Closing the rear of an electric cylinder's 42 mm square body, this housing carries the drive screw and, 63 mm above it, the motor. From the screw's axis and the body's rear face, it centres in a 33 mm bore, takes four M4 screws on a 33 mm square and a 3 mm dowel 10 mm across and 17 mm up, and holds two bearings (19 mm outside, 12 mm long together) that start 2.5 mm ahead of that face, behind a 21.8 mm stop ring that snaps in by a 22.8 mm bead, 0.7 mm thick, and is struck with up to 3 kN, and under a 31.7 x 3 mm retainer with four M3 on a 25 mm circle. The motor's face (22 mm pilot, four M3 on 31 mm) lies 13 mm behind the body and must shift 3.5 mm down and 1 mm up, pushed by two 5.5 mm springs, 19 mm long when free; 95 cm³ of air a stroke leaves by an M5 filter, and 1,000 are needed a year. The springs push the tabs of a tension plate on the housing's rear, which two M3 hold, 31 mm apart and level with the motor's axis; the pulley cover takes two more M3, 21 and 45 mm above the screw's axis.

One block holds both axes, so milling the bearing seat and the motor's slots from the same side keeps the motor straight above the screw. The motor's seat faces the body and is milled from the other side; it must be parallel to the bearings' shoulder to keep the motor square. It is 6061-T6 from flat bar: an 8 mm upright for the motor and a 13 mm block with a 6.5 mm spigot of 32.96 mm.

The bearings sit against a shoulder with a 13 mm hole. The pocket behind them is cut 0.3 mm below their outer face, so the retainer clamps the rings and not the housing. Between stop ring and bearings 2 mm of metal remains. Even if all 3 kN sheared it round the 19 mm seat, that is 3,000 / (π x 19 x 2) = 25 MPa.

The pilot slot is 22.1 mm wide, and it and the screw slots allow 4.5 mm of travel. Spring pockets 22 mm long take the springs free. Air runs from the spigot's face through a 3 mm channel, 14 mm off the axis and clear of the bearings, to the M5 port in the side.

CAD program (FreeCAD, mm):

```python
"""Belt housing.

z = 0 is the motor's face, 13 mm behind the body's rear face, on the screw's axis; z runs rearward and y up.
Names that end in _X count from the front of the flange ahead of the body, where z = 0 is MOTOR_X; those that end in _Y lie along x, across the housing.
"""

import math
import FreeCAD as App
import Part
from FreeCAD import Vector

FRAME = 42
FRAME_R = 3
CORE = {3: 2.5, 4: 3.3, 5: 4.2}  # tap drills
CLEAR = {3: 3.4, 4: 4.5, 5: 5.5}
DRILL_POINT = 140
EDGE = 0.3
BASE_RELIEF = 0.4  # flange, belt housing and cover keep off a base plate under the case
UNDERSIDE = FRAME / 2 - BASE_RELIEF
BELT_PITCH = 2  # 2GT form
BELT_TEETH = 93
PULLEY_TEETH = 30
CENTRES = (BELT_TEETH - PULLEY_TEETH) * BELT_PITCH / 2
FLANGE_T = 10
CASE_X, CASE_L = FLANGE_T, 315
CASE_BORE = 33
PORT_PITCH = 33
DOWEL_D = 3
DOWEL_PROUD = 3
DOWEL_AT = (10, 17)
DOWEL_SLIP = DOWEL_D + 0.03
DOWEL_DEPTH = DOWEL_PROUD + 0.5
REAM_STOCK, REAM_RUN_OUT = 0.2, 0.5  # the drill under a blind reamed hole
BLOCK_X, BLOCK_L = CASE_X + CASE_L, 13
MOTOR_X = BLOCK_X + BLOCK_L
UPRIGHT_T, UPRIGHT_TOP = 8, 85
SPIGOT_D, SPIGOT_L = CASE_BORE - 0.04, 6.5
BEARING_OD = 19
BEARING_W = 6
THROAT_D, THROAT_L = 13, 4  # from the spigot's nose to the bearings
NOSE_X = BLOCK_X - SPIGOT_L
BEARING_X = NOSE_X + THROAT_L
VENT_D, VENT_Y, VENT_X = 3, 14, 329.5  # the 95 cm3 that the rod displaces pass a filter on the housing's +x side
VENT_TAP, VENT_DRILL = 5.5, 8  # M5
KEY_WAY_W, KEY_WAY_DEPTH = 3, 3  # a key reaches each pulley's set screws with motor and belt in place
POCKET_D = 32
RETAINER_Z = BEARING_X + 2 * BEARING_W - MOTOR_X
POCKET_Z = RETAINER_Z - 0.3  # the outer rings stand proud by more than their widths stray, so that the retainer clamps them
RETAINER_PCD = 25
RETAINER_TAP, RETAINER_DRILL = 7.5, 9.5
BLOCK_SINK = (7.4, 4.5)
BLOCK_NOTCH = 4  # the lower two counterbores are open to the underside
SLIDE = (-3.5, 1)  # the motor's travel for lifting the belt over a flange and tightening it
PILOT_SLOT = 22.1
COVER_SCREWS = (21, 45)
BLIND_TAP, BLIND_DRILL = 5.8, 6.6
SPRING_Y, SPRING_FOOT = 10, 21
SPRING_POCKET_W, SPRING_POCKET_L, SPRING_POCKET_DEPTH, SPRING_POCKET_R = 6, 22, 6.3, 1.5  # room for a free spring and a tab behind it
SPRING_SEAT_W = 9.4  # a cross slot keeps the cutter's radius off the spring's seat
REAR_BUMPER = (22, 14, 6)  # seat, bore, thickness
BUMPER_SEAT = 2
UNDERCUT_D, UNDERCUT_W = 1, 0.9  # the groove at the seat's floor that the bead snaps into
SCREW_FLAT_ANGLE, MOTOR_FLAT_ANGLE = 0, 90
MOTOR_PITCH = 31


def square(across, about=0):
    return [(i * across / 2, about + k * across / 2) for i, k in ((-1, -1), (1, -1), (1, 1), (-1, 1))]


def bolt_circle(pcd, count, start):
    turns = [math.radians(start + 360 * k / count) for k in range(count)]
    return [(pcd / 2 * math.cos(t), pcd / 2 * math.sin(t)) for t in turns]


PORTS = square(PORT_PITCH)
LOWER_PORTS = PORTS[:2]
RETAINER_HOLES = bolt_circle(RETAINER_PCD, 4, 45)
MOTOR_SCREWS = square(MOTOR_PITCH, about=CENTRES)
TENSION_SCREWS = [(-MOTOR_PITCH / 2, CENTRES), (MOTOR_PITCH / 2, CENTRES)]
COVER_HOLES = [(0, v) for v in COVER_SCREWS]


def turned(outside, inside):
    """A body turned about z from (diameter, z) points."""
    points = [Vector(d / 2, 0, z) for d, z in outside + inside[::-1]]
    face = Part.Face(Part.makePolygon(points + points[:1]))
    return face.revolve(Vector(0, 0, 0), Vector(0, 0, 1), 360)


def blind_tapped(size, tap, drill):
    """The room of a blind tapped hole that runs down from z = 0."""
    point = CORE[size] / 2 / math.tan(math.radians(DRILL_POINT / 2))
    return turned([(size, 0), (size, -tap), (CORE[size], -tap), (CORE[size], -drill)], [(0, 0), (0, -drill - point)])


def blind_reamed(d, depth):
    """The room of a blind reamed hole that runs down from z = 0."""
    drilled = round(d - REAM_STOCK, 1)
    point = drilled / 2 / math.tan(math.radians(DRILL_POINT / 2))
    outside = [(d + 2 * EDGE, 0), (d, -EDGE), (d, -depth), (drilled, -depth), (drilled, -depth - REAM_RUN_OUT)]
    return turned(outside, [(0, 0), (0, -depth - REAM_RUN_OUT - point)])


def rounded_box(width, length, height, radius, corner):
    """A box with its upright edges rounded."""
    box = Part.makeBox(width, length, height, corner)
    return box.makeFillet(radius, [e for e in box.Edges if e.BoundBox.ZLength > height / 2])


def standing(width, top, radius, z, height):
    """A rounded block from the relieved underside up to that height above the axis."""
    return rounded_box(width, top + UNDERSIDE, height, radius, Vector(-width / 2, -UNDERSIDE, z))


def slot(start, end, width, height):
    """A slot between two centres, extruded upward."""
    along = (end - start).normalize() * (width / 2)
    side = Vector(-along.y, along.x, 0)
    outline = [
        Part.LineSegment(start - side, end - side),
        Part.Arc(end - side, end + along, end + side),
        Part.LineSegment(end + side, start + side),
        Part.Arc(start + side, start - along, start - side),
    ]
    return Part.Face(Part.Wire([g.toShape() for g in outline])).extrude(Vector(0, 0, height))


def spring_pockets():
    z = UPRIGHT_T - SPRING_POCKET_DEPTH
    pockets = []
    for x in (-SPRING_Y, SPRING_Y):
        # the pocket's lower corners lie within the cross slot
        foot = SPRING_FOOT + SPRING_POCKET_R / 2
        length = SPRING_POCKET_L - SPRING_POCKET_R / 2
        pockets.append(rounded_box(SPRING_POCKET_W, length, SPRING_POCKET_DEPTH, SPRING_POCKET_R,
                                   Vector(x - SPRING_POCKET_W / 2, foot, z)))
        reach = SPRING_SEAT_W / 2 - SPRING_POCKET_R
        v = SPRING_FOOT + SPRING_POCKET_R
        pockets.append(slot(Vector(x - reach, v, z), Vector(x + reach, v, z), 2 * SPRING_POCKET_R, SPRING_POCKET_DEPTH))
    return pockets


nose = -BLOCK_L - SPIGOT_L
seat = nose + BUMPER_SEAT
bearing = BEARING_X - MOTOR_X

# upright, block and spigot
upright = standing(FRAME, UPRIGHT_TOP, FRAME_R, 0, UPRIGHT_T)
block = standing(FRAME, FRAME / 2, FRAME_R, -BLOCK_L, BLOCK_L)
spigot = turned(
    [(SPIGOT_D, -BLOCK_L), (SPIGOT_D, nose + EDGE), (SPIGOT_D - 2 * EDGE, nose)],
    [(0, -BLOCK_L), (0, nose)],
)
housing = upright.fuse(block).fuse(spigot).removeSplitter()

# retainer's pocket, bearings, throat and bumper's seat
bore = turned(
    [
        (POCKET_D, UPRIGHT_T),
        (POCKET_D, POCKET_Z),
        (BEARING_OD + 2 * EDGE, POCKET_Z),
        (BEARING_OD, POCKET_Z - EDGE),
        (BEARING_OD, bearing),
        (THROAT_D, bearing),
        (THROAT_D, seat),
        (REAR_BUMPER[0] + UNDERCUT_D, seat),
        (REAR_BUMPER[0] + UNDERCUT_D, seat - UNDERCUT_W),
        (REAR_BUMPER[0], seat - UNDERCUT_W),
        (REAR_BUMPER[0], nose + EDGE),
        (REAR_BUMPER[0] + 2 * EDGE, nose),
    ],
    [(0, UPRIGHT_T), (0, nose)],
)
housing = housing.cut(bore)

# screws into the case
sink_z = UPRIGHT_T - BLOCK_SINK[1]
for u, v in PORTS:
    housing = housing.cut(Part.makeCylinder(CLEAR[4] / 2, UPRIGHT_T + BLOCK_L, Vector(u, v, -BLOCK_L)))
    housing = housing.cut(Part.makeCylinder(BLOCK_SINK[0] / 2, BLOCK_SINK[1], Vector(u, v, sink_z)))
for u, v in LOWER_PORTS:
    drop = FRAME - PORT_PITCH
    housing = housing.cut(Part.makeBox(BLOCK_NOTCH, drop, BLOCK_SINK[1], Vector(u - BLOCK_NOTCH / 2, v - drop, sink_z)))

# tension, cover and retainer screws
for u, v in TENSION_SCREWS + [COVER_HOLES[1]]:
    housing = housing.cut(Part.makeCylinder(3 / 2, UPRIGHT_T, Vector(u, v, 0)))
housing = housing.cut(blind_tapped(3, BLIND_TAP, BLIND_DRILL).translated(Vector(*COVER_HOLES[0], UPRIGHT_T)))
for u, v in RETAINER_HOLES:
    housing = housing.cut(blind_tapped(3, RETAINER_TAP, RETAINER_DRILL).translated(Vector(u, v, POCKET_Z)))

# motor's slots
for points, width in (([(0, CENTRES)], PILOT_SLOT), (MOTOR_SCREWS, CLEAR[3])):
    for u, v in points:
        housing = housing.cut(slot(Vector(u, v + SLIDE[0], 0), Vector(u, v + SLIDE[1], 0), width, UPRIGHT_T))

for pocket in spring_pockets():
    housing = housing.cut(pocket)

# key ways
for height, angle in ((0, SCREW_FLAT_ANGLE), (CENTRES, MOTOR_FLAT_ANGLE)):
    way = Part.makeBox(FRAME, KEY_WAY_W, KEY_WAY_DEPTH, Vector(0, -KEY_WAY_W / 2, UPRIGHT_T - KEY_WAY_DEPTH))
    way = way.rotated(Vector(0, 0, 0), Vector(0, 0, 1), angle).translated(Vector(0, height, 0))
    housing = housing.cut(way)

# dowel
dowel = blind_reamed(DOWEL_SLIP, DOWEL_DEPTH).rotated(Vector(0, 0, 0), Vector(1, 0, 0), 180)
housing = housing.cut(dowel.translated(Vector(*DOWEL_AT, -BLOCK_L)))

# vent
housing = housing.cut(Part.makeCylinder(VENT_D / 2, VENT_X - NOSE_X, Vector(VENT_Y, 0, nose)))
vent = blind_tapped(5, VENT_TAP, VENT_DRILL).rotated(Vector(0, 0, 0), Vector(0, 1, 0), 90)
housing = housing.cut(vent.translated(Vector(FRAME / 2, 0, VENT_X - MOTOR_X)))

result = housing.removeSplitter()
Part.show(result)
```
